A position lamp sits on a circuit board inside each of four motor housings on a drone. Its light leaves through the housing's flat metal cover, and ground crew must see it from below and from the side.

Requirements:
- Close a 14 mm round hole in the 1.5 mm thick cover, fitted from outside.
- Nothing may stand out behind the cover, where the board lies close.
- Four screw heads, 4.2 mm across, stand on a 23.5 mm radius round the hole.
- Keep out jets of rain; bear rotor wind, sunlight and knocks in the transport case.
- Yearly need: 2,400.

Light from the side means that the window must stand out from the cover, and anything that stands out gets knocked. Clear polycarbonate takes knocks better than acrylic, and at this number it is moulded. Plain polycarbonate yellows and turns brittle in sunlight, so the grade must be a UV-stabilised one.

A spigot of 13.9 mm centres the lens in the 14 mm hole. It is 1.5 mm long, flush with the cover's inner face. A 20 mm flange gives a bonding ring 3 mm wide, which is both the fastening and the seal, and stays well inside the screw heads.

From the flange the outside slopes in to a rounded top 6.5 mm up. The inside is hollow, with 1.8 mm of material at the top. The tool parts under the flange. The outside above it and the hollow are tapered; only the short spigot is straight.

The foot of the slope is about 4 mm thick. That slows the moulding and may sink a little, which a lamp window can bear.

The model, in FreeCAD:

```python
"""Lamp lens."""

import math
import FreeCAD as App
import Part
from FreeCAD import Vector

WALL = 1.8
GLUE_GAP = 0.1
CAP_T = 1.5
CAP_HOLE = 14
LENS = [(10, 0), (9.9, 1.5), (6.5, 6.5, 4)]


def outline(points):
    """A face in the XZ plane with these corners, rounded where they have a radius."""
    corners = [Vector(p[0], 0, p[1]) for p in points]
    bends = []
    for k, point in enumerate(points):
        corner = corners[k]
        if len(point) == 2:
            bends.append((corner,))
            continue
        radius = point[2]
        a = (corners[k - 1] - corner).normalize()
        b = (corners[(k + 1) % len(corners)] - corner).normalize()
        half = a.getAngle(b) / 2
        start = corner + a * (radius / math.tan(half))
        end = corner + b * (radius / math.tan(half))
        middle = corner + (a + b).normalize() * (radius / math.sin(half) - radius)
        bends.append((start, middle, end))
    edges = []
    for k, bend in enumerate(bends):
        edges.append(Part.LineSegment(bends[k - 1][-1], bend[0]).toShape())
        if len(bend) == 3:
            edges.append(Part.Arc(*bend).toShape())
    return Part.Face(Part.Wire(edges))


def turned(profile):
    """Revolves (radius, height) corners about the upright axis."""
    return outline(profile).revolve(Vector(0, 0, 0), Vector(0, 0, 1), 360)


spigot, top = (CAP_HOLE - GLUE_GAP) / 2, LENS[-1][1]
lens = turned([(spigot - 1, -CAP_T), (spigot, -CAP_T), (spigot, 0), *LENS, (0, top), (0, top - WALL), (spigot - 1.2, top - WALL, 3)])

result = lens
Part.show(result)
```
